Inside a robot's nodding head, this bracket ties the nod servo and the opposite bearing to the head's main plate. Millimetres from the nod axis: x along it, y rearward, z up.

- Main plate: rear face at y=−30.5, M3 threads at (x,z)=(−12,22), (10,22), (−12,37), (10,37).
- Servo: face at x=20.5, body 34 deep toward −x, y ±12.5, z −10.5 to 34.5. Collar 19.96 on the axis; M2 threads at (y,z)=(±10,10), (±10,30). Its 19 mm horn, already fitted, stands out 5.5.
- Bearing at −x: 10 across, 4 wide, with an 11.6 flange outside.
- Stop sleeve: on an M4 nut with a 5.4 shank, on the −x side at radius 26, 45° above the rear.
- Cable clip: M3 screw on the servo's side at (18,38).
- Fork outside: inner faces at x ±26; the bracket needs 1 mm to shift sideways.
- Load: 0.9 kg head, 0.76 N m.

Two hundred are made a year.

Servo and bearing share one axis, so their seats belong in one piece. This is a U of 2 mm 5052 sheet: the web screws to the main plate, and the cheeks hold a 20 mm seat for the servo's collar and a 10.02 mm one for the bearing. Both are reamed in line after bending.

The width follows from fitting the servo. Its horn stands 5.5 mm out and must pass through the cheek from inside, so the servo first lies that far to the side. The 34 mm body and the horn need 39.5 mm, and the U is 42.2 mm wide inside. Outside it is 46.2 mm, which leaves room in the fork.

The load is light. If the two screw rows, 15 mm apart, take the whole 0.76 N m, they share a pull of 51 N.

Each cheek drops below the web in a rounded lobe of 16 mm radius about the axis, and reaches back to y=26 for the stop's nut and the cable clip.

CAD program (CadQuery, mm):

```python
"""Cradle. Holds the tilt servo, the idler bearing and the stop to the head's chassis. Origin on the tilt axis."""

import math
import cadquery as cq

PIVOT_AHEAD = 10
CLINCH_M4 = 5.4
CLEAR_M2 = 2.4
CLEAR_M3 = 3.4
SERVO_HOLES = [(x, y) for x in (-10, 10) for y in (10, 30)]
HORN_TOP = 5.5
SHEET, BEND_R = 2, 2
CHASSIS_Y = -42
CHASSIS_T = 1.5
CHASSIS_BACK = CHASSIS_Y + CHASSIS_T
YOKE_IN = 26
COLLAR_SEAT = 20
TILT_SERVO_X = YOKE_IN - HORN_TOP
CRADLE_GAP = 2.3
CRADLE_X, CRADLE_Z, CRADLE_LOBE = (CRADLE_GAP - YOKE_IN, TILT_SERVO_X + SHEET), (12, 44), 16
CRADLE_FACE, CRADLE_REAR, HIGH_CLIP_AT = PIVOT_AHEAD + CHASSIS_BACK, 26, (18, 38)
CRADLE_SCREWS = [(x, z) for x in (-12, 10) for z in (22, 37)]
IDLER_OD = 10
IDLER_SEAT = IDLER_OD + 0.02
TILT_STOP_R = 26
TILT_STOP_ANGLE = 45


def front(y):
    """Seen from the front: x across, z up."""
    return cq.Workplane("XZ", origin=(0, y, 0))


def side(x):
    """Seen from the right: y across, z up."""
    return cq.Workplane("YZ", origin=(x, 0, 0))


def polar(r, angle):
    return r * math.cos(math.radians(angle)), r * math.sin(math.radians(angle))


(left, right), face, rear, (low, top), r = CRADLE_X, CRADLE_FACE, CRADLE_REAR, CRADLE_Z, CRADLE_LOBE
heel, root, cheeks = polar(r, -45), -r - 8, (left + SHEET / 2, right - SHEET / 2)


def bent_block(inset, bend_r):
    """A block with its two front uprights rounded, set in from the outside of the sheet."""
    return (
        cq.Workplane("XY", origin=(left + inset, face + inset, low))
        .box(right - left - 2 * inset, root - face - inset, top - low, centered=False)
        .edges("|Z and <Y")
        .fillet(bend_r)
    )


cradle = bent_block(0, BEND_R + SHEET).cut(bent_block(SHEET, BEND_R))

for x in cheeks:
    flank = (
        side(x)
        .moveTo(-r, 0)
        .threePointArc((0, -r), heel)
        .lineTo(rear, rear - 2 * heel[0])
        .lineTo(rear, top)
        .lineTo(root, top)
        .lineTo(root, low)
        .lineTo(-r, low - 8)
        .close()
        .extrude(SHEET / 2, both=True)
        .edges("|X and >Y")
        .fillet(5)
    )
    cradle = cradle.union(flank)

cradle = cradle.cut(front(face + SHEET).pushPoints(CRADLE_SCREWS).circle(CLEAR_M3 / 2).extrude(SHEET))
for points, d in (([(0, 0)], COLLAR_SEAT), (SERVO_HOLES, CLEAR_M2), ([HIGH_CLIP_AT], CLEAR_M3)):
    cradle = cradle.cut(side(right - SHEET).pushPoints(points).circle(d / 2).extrude(SHEET))
for points, d in (([(0, 0)], IDLER_SEAT), ([polar(TILT_STOP_R, TILT_STOP_ANGLE)], CLINCH_M4)):
    cradle = cradle.cut(side(left).pushPoints(points).circle(d / 2).extrude(SHEET))

result = cradle
```
